- Fixed foot of a camera robot: joins the base gear's output to the base plate. 100 a year.
- Datum: floor z = 0, axis upright. The plate's top is at z = 5; its twelve M4 screws come up on Ø77, the first at 15°.
- The gear's output, Ø70, faces down at z = 24.5, with sixteen M3 threads on Ø62, one at 0°. It must be centred. Its cap screws have Ø5.5 heads and go in from below.
- A sensor tube's collar is bonded on the axis: shank Ø9 × 5.5, pointing up, with a Ø14 flange below.
- A supply cable in a 6 mm sleeve arrives along the plate at 90° and turns up the axis.
- A rotating ring with an 87 mm bore surrounds the part from z = 26 up.
- Worst load: 124 Nm tilting, 77 Nm about the axis.
- A pin spanner must be able to hold it. Dry studio.

This is a round part with two bolt circles, so I turn it from 6061-T6 bar and drill it on the mill. A mould or casting would not pay at 100 a year.

A 2.5 mm deep, Ø70 recess centres the gear. Below it, a 5.5 mm web takes the sixteen screws and matches the collar's shank. The hollow under the web is Ø69, because the screw heads reach Ø67.5.

Outside I choose Ø86, half a millimetre clear of the rotating ring all round. That leaves an 8.5 mm rim for the M4 threads, 8 mm deep. In a stop the worst of them sees 4 × 124 / (12 × 0.077) = 540 N, which an M4 takes easily.

A 6 × 6 mm slot under the rim lets the cable in at 90°, midway between two screws. Eight Ø4 holes round the outside take the pin spanner.

The model, in CadQuery:

```python
"""Base ring."""

import cadquery as cq

LEAD = 0.4
PITCH = {2: 0.4, 2.5: 0.45, 3: 0.5, 4: 0.7, 5: 0.8, 6: 1, 6.35: 1.27, 12: 1.5}
CLEAR = {2: 2.4, 2.5: 2.9, 3: 3.4, 4: 4.5, 5: 5.5, 6: 6.6}

BOLT_START = 22.5
OUTPUT_D, OUTPUT_BOLTS, OUTPUT_PCD = 70, 16, 62  # SHG-20-2SO
COLLAR_D = 9
COLLAR = 5.5

PLATE_T = 5
FOOT_PCD, FOOT_COUNT = 77, 12
RING_D, RING_TOP, OUTPUT_Z = 86, 27, 24.5
INLET_ANGLE = 90
DUCT_WAY = (6, 6)
RING_HOLLOW = (69, OUTPUT_Z - COLLAR)  # diameter, ceiling
RING_WAY = (RING_HOLLOW[0] / 2 - 3, RING_D / 2 + 4)  # the supply passes under the rim

hollow_r, ring_r, output_r = RING_HOLLOW[0] / 2, RING_D / 2, OUTPUT_D / 2
base = (
    cq.Workplane("XZ")
    .polyline([
        (0, RING_HOLLOW[1]),
        (hollow_r, RING_HOLLOW[1]),
        (hollow_r, PLATE_T + LEAD),
        (hollow_r + LEAD, PLATE_T),
        (ring_r - 0.8, PLATE_T),
        (ring_r, PLATE_T + 0.8),
        (ring_r, RING_TOP - 0.8),
        (ring_r - 0.8, RING_TOP),
        (output_r + LEAD, RING_TOP),
        (output_r, RING_TOP - LEAD),
        (output_r, OUTPUT_Z),
        (0, OUTPUT_Z),
    ])
    .close()
    .revolve(360, (0, 0, 0), (0, 1, 0))
)

way = (
    cq.Workplane("XY", origin=(0, sum(RING_WAY) / 2, PLATE_T))
    .slot2D(RING_WAY[1] - RING_WAY[0] + DUCT_WAY[0], DUCT_WAY[0], INLET_ANGLE)
    .extrude(DUCT_WAY[1])
)
base = base.cut(way)

ceiling = cq.Workplane("XY", origin=(0, 0, RING_HOLLOW[1]))
output_holes = (
    ceiling.polarArray(OUTPUT_PCD / 2, BOLT_START, 360, OUTPUT_BOLTS)
    .circle(CLEAR[3] / 2)
    .extrude(COLLAR)
)
collar_hole = ceiling.circle(COLLAR_D / 2).extrude(COLLAR)
base = base.cut(output_holes).cut(collar_hole)

# A blind thread has three pitches of core hole under it.
for d, depth in ((4, 8), (4 - PITCH[4], 8 + 3 * PITCH[4])):
    foot_holes = (
        cq.Workplane("XY", origin=(0, 0, PLATE_T))
        .polarArray(FOOT_PCD / 2, 180 / FOOT_COUNT, 360, FOOT_COUNT)
        .circle(d / 2)
        .extrude(depth)
    )
    base = base.cut(foot_holes)

# for a pin spanner
pin_hole = (
    cq.Workplane("XZ", origin=(0, 0, 17))
    .polyline([(ring_r, 0), (ring_r, 2), (ring_r - 4, 2), (ring_r - 4 - 0.3 * 4, 0)])
    .close()
    .revolve(360, (0, 0, 0), (1, 0, 0))
)
for a in range(22, 360, 45):
    base = base.cut(pin_hole.rotate((0, 0, 0), (0, 0, 1), a))

result = base
```
